A toy desert racer, 1:20 scale, wants a rear wing for its looks. It stands on two bosses of the tube cage, whose tops lie 122.4 mm above the floor, 86.5 mm behind the car's middle and 11 mm to either side of the centre line. Each boss has an upright round hole, 2.3 mm across and 4 mm deep. The wing must end ahead of the rear tyres' back, 121 mm behind the middle, and stay under the lamp bar's top at 141 mm. Overturned, the car must rest on that bar, 39 mm ahead of the middle, and on the wing, which then takes up to 2 N; the roof, 136.8 mm high as far back as 16 mm behind the middle, must stay clear. The customer takes 200,000 cars a year.

The wing is a blade between two end plates on two short legs, all in one ABS moulding. It is 67 mm wide. The tool parts along the blade's 10° slope, so the end plates thin from 1.65 mm at that line to about 1.3 mm at their lower edge and leave both halves freely.

The blade is about 2.3 mm thick at its deepest and thins to 1.2 mm at the rear edge. The end plates rise to about 132 mm, high enough that an overturned car rests on them and the lamp bar, and the roof stays clear.

The legs stand directly over the cage's bosses and end in 2 mm pegs, 3.6 mm long. The 0.3 mm of play lets both pegs enter at once although they stand 22 mm apart, and a gap-filling cement takes it up.

CAD program (CadQuery, mm):

```python
"""Wing."""

from math import cos, radians, sin

import cadquery as cq

SIDES = (-1, 1)
LEFT = (0, 1, 0)

HOOP_END = (-86.5, 17.5, 120.4)
WING_Y = 11
WING_HALF, WING_SLOPE, WING_NOSE = 33.6, 10, (-79.5, 0, 126.6)
WING_SECTION = [(-79.8, 126.1), (-79.8, 127.1), (-88, 130.3), (-101, 131), (-101, 129.8), (-88.4, 128)]
WING_PLATE = [(-107, 132), (-87.6, 131.2), (-79, 126.7), (-91, 122.1), (-104.6, 125.5)]

slope = radians(WING_SLOPE)
across = cq.Plane(origin=WING_NOSE, xDir=LEFT, normal=(cos(slope), 0, -sin(slope)))


def span(middle, edge):
    """A block along the wing's slope, with the half widths middle and edge."""
    half = [(edge, -10), (middle, 0), (edge, 10)]
    points = half + [(-u, v) for u, v in reversed(half)]
    return cq.Workplane(across).workplane(offset=-35).polyline(points).close().extrude(40)


# End plates
wing = (
    cq.Workplane("XZ")
    .polyline(WING_PLATE)
    .close()
    .extrude(WING_HALF + 1, both=True)
    .edges("|Y")
    .fillet(0.8)
    .intersect(span(WING_HALF, WING_HALF - 0.25))
    .cut(span(WING_HALF - 1.65, WING_HALF - 1.4))
)

# Blade
wing = wing.union(cq.Workplane("XZ").polyline(WING_SECTION).close().extrude(WING_HALF - 1, both=True))

# Struts, each with a peg with a chamfered tip
foot_z = HOOP_END[2] + 2
for s in SIDES:
    strut = (
        cq.Workplane("XY", origin=(0, 0, foot_z))
        .moveTo(-86.9, s * WING_Y)
        .rect(5.2, 2.3)
        .workplane(offset=128.55 - foot_z)
        .moveTo(-87.8, s * WING_Y)
        .rect(7.4, 2.6)
        .loft(ruled=True)
    )
    peg = (
        cq.Workplane("XZ", origin=(HOOP_END[0], s * WING_Y, foot_z))
        .polyline([(0, 0.5), (1, 0.5), (1, -3.3), (0.75, -3.6), (0, -3.6)])
        .close()
        .revolve(360, (0, 0, 0), (0, 1, 0))
    )
    wing = wing.union(strut).union(peg)

result = wing
```
